Each lift rotor of a survey drone is a carbon propeller that is clamped on its motor. Something has to spread the screws' force over the hub.

- The hub is 34 mm across and 12 mm thick.
- Four M3 cap screws, 20 mm long with heads 5.5 mm across, pass through it on a 23 mm circle into the motor.
- The motor's 10 mm pilot stands 2 mm above the hub.
- The rotor turns at up to 6,800 rpm, takes 6.7 N m and pulls with 210 N.
- Each screw is tightened to about 1.5 kN.
- Crews change rotors in the field, so the part must centre itself.

240 are needed a year.

Friction has to drive the rotor. 6.7 N m on the 11.5 mm screw radius is 583 N, and four screws at 1.5 kN give about 900 N at a friction of 0.15. That clamping force must last, but a bare M3 head would press on the carbon with about 100 MPa and crush its resin.

A plain disc solves it. At 32 mm across it covers nearly the whole hub and brings the pressure down to about 9 MPa. The screw heads reach 14.25 mm from the centre, inside the 1 mm chamfer at the rim, so they sit fully on the flat.

The disc is turned from 6061 bar, which keeps it light and makes bore and rim concentric at this speed. The bore is 10.2 mm and centres on the motor's pilot. At 3 mm thick, it leaves 5 mm of each screw in the motor. The four 3.4 mm holes are drilled in a jig.

The model, in CadQuery:

```python
"""Rotor washer."""

import cadquery as cq

CLEAR = {2: 2.4, 3: 3.4, 4: 4.5, 5: 5.5, 6: 6.6}  # ISO 273 medium
PILOT_D = 10
ROTOR_BOLT_CIRCLE = 11.5


def prop_washer(d, thickness, circle, screw):
    return (
        cq.Workplane("XY")
        .circle(d / 2)
        .extrude(thickness)
        .faces(">Z")
        .edges()
        .chamfer(1)
        .cut(cq.Workplane("XY").circle(PILOT_D / 2 + 0.1).extrude(thickness))
        .cut(
            cq.Workplane("XY")
            .polarArray(circle, 0, 360, 4)
            .circle(CLEAR[screw] / 2)
            .extrude(thickness)
        )
    )


ROTOR_WASHER = (32, 3, ROTOR_BOLT_CIRCLE, 3)

result = prop_washer(*ROTOR_WASHER)
```
